A walking robot's hip turns ±100° about a vertical drive, and this part carries the hip's upper bearing above that drive while letting the leads through. Heights are from the drive's back face. The drive is 96 mm across with a flat 48 mm from its axis; it offers a 93 mm bore, free to 2.2 mm deep round a 90.6 mm plate that lies 1 mm below the face, and six M3 threads at 49 mm radius, the first 30° from the flat's direction; the four away from the flat sit in lugs of 8 mm diameter. Small screw heads inside stand 1 mm proud, out to 45.2 mm radius. The bearing is 35 × 44 × 5 mm, with its lower face at 35.5 mm, and takes 400 N sideways. Six 3.4 mm power leads and a 3 mm bus lead come down the axis in a 13 mm sleeve, with plugs of about 12 × 7 mm, and most go on sideways to drives on both sides. The sleeve slides in a nylon bush, 27.05 mm outside, 24 mm inside and 12 mm long, which is pressed into this part. Use is dry; 8 are needed a year.

The part has to be a stiff bearing post and an open cable chamber at once, so I make it a hollow cap with a hollow journal. At 8 a year it is milled from 6061-T6.

The cap centres on the drive's large bore with a 92.97 mm spigot, 2 mm deep, which leaves the middle free for the leads. Inside, an 89 mm bore opens to 91 mm at the mouth to clear the plate and its screw heads. The wall is 3.2 mm, or 1.25 mm behind the screws' channels, and the roof 2.5 mm, with 30 mm of height below it for the leads to turn.

The journal is 35.01 mm for a light press, with a 37.6 mm shoulder under the inner ring. Its 27 mm bore, 12 mm long, holds the bush, whose 24 mm bore passes the sleeve and plugs. Five 18 × 14 mm windows with 4 mm corners let the leads out between the screws. The side above the flat stays closed.

The flange is 9 mm thick. Above it, 6.5 mm channels give the screw heads and key a straight way in.

The part in CadQuery (millimetres):

```python
"""Yaw cap."""

from math import hypot, sqrt
import cadquery as cq

CLEAR = 3.4
SLIP = 0.03  # comes off every spigot
LEAD_IN = 0.3
B6707 = (35, 44, 5)
SHOULDER = 37.6
PRESS = 0.01
JOURNAL = B6707[0] + PRESS
DRIVE_D = 96
LUG_CIRCLE, LUG_D = 49, 8
FLAT_WIDTH = 67
CAVITY_D = 91
REGISTER_D = 93
YAW_BACK = 17.5  # back of the yaw drive
CAP_FLANGE, CAP_ROOF, CAP_INSIDE, JOURNAL_BORE = 26.5, (47.5, 50), 89, 27
CAP_EDGE, CAP_SPIGOT = 1.5, 2  # the roof's chamfer; the spigot enters a rebate round the coolant plate
WINDOW, WINDOW_CORNER, WINDOW_Z, WINDOW_ANGLES = (18, 14), 4, 37, (60, 120, 180, 240, 300)
RING_Z = (53, 60)
JOURNAL_TOP = RING_Z[0] + B6707[2] + 1.5


def disc(d, z0, z1):
    """A cylinder between two heights."""
    return cq.Workplane("XY", origin=(0, 0, z0)).circle(d / 2).extrude(z1 - z0)


def drive_outline(z0, z1):
    r, y = DRIVE_D / 2, FLAT_WIDTH / 2
    x = sqrt(r**2 - y**2)
    lugs = (
        cq.Workplane("XY", origin=(0, 0, z0))
        .polarArray(LUG_CIRCLE, 90, 180, 4)
        .circle(LUG_D / 2)
        .extrude(z1 - z0)
    )
    return (
        cq.Workplane("XY", origin=(0, 0, z0))
        .moveTo(x, -y)
        .lineTo(r, -y)
        .lineTo(r, y)
        .lineTo(x, y)
        .threePointArc((-r, 0), (x, -y))
        .close()
        .extrude(z1 - z0)
        .union(lugs)
        .edges("|Z")
        .filter(lambda e: abs(hypot(e.Center().x, e.Center().y) - r) < 0.01)
        .fillet(6)
        .edges("|Z and >X")
        .fillet(2)
    )


outside, spigot_end = DRIVE_D - 0.6, YAW_BACK - CAP_SPIGOT

cap = (
    drive_outline(YAW_BACK, CAP_FLANGE)
    .union(disc(outside, CAP_FLANGE, CAP_ROOF[1]))
    .faces(">Z").edges().chamfer(CAP_EDGE)
    .union(disc(REGISTER_D - SLIP, spigot_end, YAW_BACK))
    .faces("<Z").edges().chamfer(LEAD_IN)
    .cut(disc(CAP_INSIDE, spigot_end, CAP_ROOF[0]))
    .cut(disc(CAVITY_D, spigot_end, YAW_BACK + 1.5))  # room for the coolant plate's screws
    .union(disc(SHOULDER, CAP_ROOF[1], RING_Z[0]))
    .union(disc(JOURNAL, RING_Z[0], JOURNAL_TOP))
    .cut(disc(JOURNAL_BORE, CAP_ROOF[0], JOURNAL_TOP))
    .faces(">Z").edges().chamfer(LEAD_IN)
    .edges(cq.selectors.BoxSelector(
        (-JOURNAL_BORE, -JOURNAL_BORE, CAP_ROOF[0] - 0.1),
        (JOURNAL_BORE, JOURNAL_BORE, CAP_ROOF[0] + 0.1),
        boundingbox=True,
    ))
    .chamfer(LEAD_IN)
)

for d, z0, z1 in ((CLEAR, YAW_BACK, CAP_FLANGE), (6.5, CAP_FLANGE, CAP_ROOF[1])):
    cap = cap.cut(
        cq.Workplane("XY", origin=(0, 0, z0))
        .polarArray(LUG_CIRCLE, 30, 360, 6)
        .circle(d / 2)
        .extrude(z1 - z0)
    )

window = (
    cq.Workplane("XY")
    .box(8, *WINDOW)
    .edges("|X")
    .fillet(WINDOW_CORNER)
    .translate((DRIVE_D / 2 + 1 - 4, 0, WINDOW_Z))
)
for a in WINDOW_ANGLES:
    cap = cap.cut(window.rotate((0, 0, 0), (0, 0, 1), a))

result = cap
```
